Job: close the lower end of an air cylinder in a prosthetic shin, hold the return spring's guide, and give the shin tube a stop. z runs up the common axis from the knee's lower end.

Interfaces:
- Housing bores: 33 mm to z = 36.2; 31 mm to 39, with a lead-in 32 mm wide at its mouth; M30 × 1 to 44.2; 28 mm cylinder from 45.7.
- The piston comes down to z = 46.4.
- A 30 mm tube pushes up against it at z = 35, with up to 4,130 N. Below that level, stay within 24 mm diameter.
- The spring guide screws in from below: M17 × 1, flange seated at z = 8.5, 14.4 mm land with an O-ring at z = 19.1.
- The spring is 14 mm outside and stands from z = 21 upward.

It must be airtight at 20 bar, and removable from below. Yearly need: 1,500.

Everything here is round and on one axis, so the plug is turned, in two chuckings, and anodised.

The tube's push goes through a 32.9 mm collar into the housing's step at z = 36.2. The contact ring outside the lead-in is 46 mm², so 4,130 N gives 90 MPa. That is easy for 7075-T6, and the thread is spared.

A 28 × 1.5 mm O-ring sits between collar and thread. In its groove it is about 31.6 mm across, so it passes the 33 mm bore without touching, and its groove doubles as the thread's run-out. The plug ends at z = 44.9, 1.5 mm under the piston.

A long nose reaches down inside the tube to z = 8.5, because the spring needs its length. Its bore is 14.5 mm, close round the spring, and its waist is 17.5 mm outside, which leaves 1.5 mm of wall. Two 2.5 mm holes in the collar's lower face take a pin key.

CAD program (build123d, mm):

```python
"""Base plug. Closes the cylinder; the shin tube stops against its collar from below."""

import math
from build123d import *

CLAMP_BORE, CLAMP_DEPTH_Z = 33, 36.2
PLUG_THREAD = 30
PLUG_LOW = 35
PLUG_THREAD_TOP = 43
PLUG_TOP = 44.9
PLUG_CROWN_D = 27.4
PLUG_NOSE_D, PLUG_NOSE_LOW, PLUG_WAIST_D, PLUG_WAIST_LOW = 20, 8.5, 17.5, 18
PLUG_RING, PLUG_RING_Z, PLUG_GLAND_D, PLUG_GLAND_TOP = (28, 1.5), 38, 31, 39  # the ring passes the slit clamp bore untouched
PLUG_KEY_R, PLUG_KEY_D, PLUG_KEY_DEPTH, SPIGOT_PLAY = 11.6, 2.5, 4, 0.1
GUIDE_THREAD = 17
GUIDE_PITCH = 1
GUIDE_BORE = 14.5
GUIDE_THREAD_L = 5
THREAD_RELIEF, THREAD_UNDERCUT, CHAMFER = 1.5, 0.7, 0.5  # at every thread of 1 mm pitch; at plain ends
RING_SQUEEZE, RING_ROOM = 0.3, 1.3  # a groove is this much over the ring's bore radius, and this many cords wide


def drilled(diameter, depth, point=140):
    """Half section of a drilled hole that runs from z = 0 down."""
    return [(0, 0), (diameter / 2, 0), (diameter / 2, -depth), (0, -depth - diameter / 2 / math.tan(math.radians(point / 2)))]


def turned(outline):
    """A solid of revolution about z from its half section (r, z)."""
    with BuildPart() as solid:
        with BuildSketch(Plane.XZ):
            Polygon(*outline, align=None)
        revolve(axis=Axis.Z)
    return solid.part


def ring_groove(ring, z):
    """Bottom radius, lower and upper wall of an O-ring's groove."""
    bore, cord = ring
    return bore / 2 + RING_SQUEEZE, z - RING_ROOM * cord / 2, z + RING_ROOM * cord / 2


def grooved(radius, groove):
    """The four corners that a groove adds to a rising half section."""
    bottom, low, high = groove
    return [(radius, low), (bottom, low), (bottom, high), (radius, high)]


PLUG_TAPPED = PLUG_NOSE_LOW + GUIDE_THREAD_L + THREAD_RELIEF
PLUG_NOSE = [((PLUG_NOSE_D / 2 - CHAMFER), PLUG_NOSE_LOW), (PLUG_NOSE_D / 2, PLUG_NOSE_LOW + CHAMFER)]
PLUG_WAIST = (PLUG_WAIST_D / 2, PLUG_WAIST_LOW, PLUG_LOW)
PLUG_BORE = [((GUIDE_THREAD - GUIDE_PITCH) / 2, PLUG_TAPPED + THREAD_RELIEF), (GUIDE_BORE / 2, PLUG_TAPPED + THREAD_RELIEF + 1.3), (GUIDE_BORE / 2, PLUG_TOP)]
PLUG_COLLAR_R, PLUG_LAND_R = (CLAMP_BORE - SPIGOT_PLAY) / 2, (PLUG_GLAND_D - SPIGOT_PLAY) / 2
PLUG_NECK = (*ring_groove(PLUG_RING, PLUG_RING_Z)[:2], PLUG_GLAND_TOP)  # the O-ring's groove is the thread's relief too
PLUG_CROWN = [(PLUG_THREAD / 2, PLUG_THREAD_TOP - THREAD_UNDERCUT), (PLUG_THREAD / 2 - THREAD_UNDERCUT, PLUG_THREAD_TOP), (PLUG_CROWN_D / 2, PLUG_THREAD_TOP), (PLUG_CROWN_D / 2, PLUG_TOP)]

tapped = GUIDE_THREAD / 2
with BuildPart() as plug:
    add(turned([
        (tapped, PLUG_NOSE_LOW), *PLUG_NOSE, *grooved(PLUG_NOSE_D / 2, PLUG_WAIST)[:3], (PLUG_COLLAR_R, PLUG_LOW), (PLUG_COLLAR_R, CLAMP_DEPTH_Z), (PLUG_LAND_R, CLAMP_DEPTH_Z),
        *grooved(PLUG_LAND_R, PLUG_NECK)[:3], (PLUG_THREAD / 2, PLUG_GLAND_TOP), *PLUG_CROWN, *reversed(PLUG_BORE), (PLUG_BORE[0][0], PLUG_TAPPED), (tapped, PLUG_TAPPED)]))
    with Locations(*[Location((x, 0, PLUG_LOW), (180, 0, 0)) for x in (PLUG_KEY_R, -PLUG_KEY_R)]):
        add(turned(drilled(PLUG_KEY_D, PLUG_KEY_DEPTH, 118)), mode=Mode.SUBTRACT)

result = plug.part
```
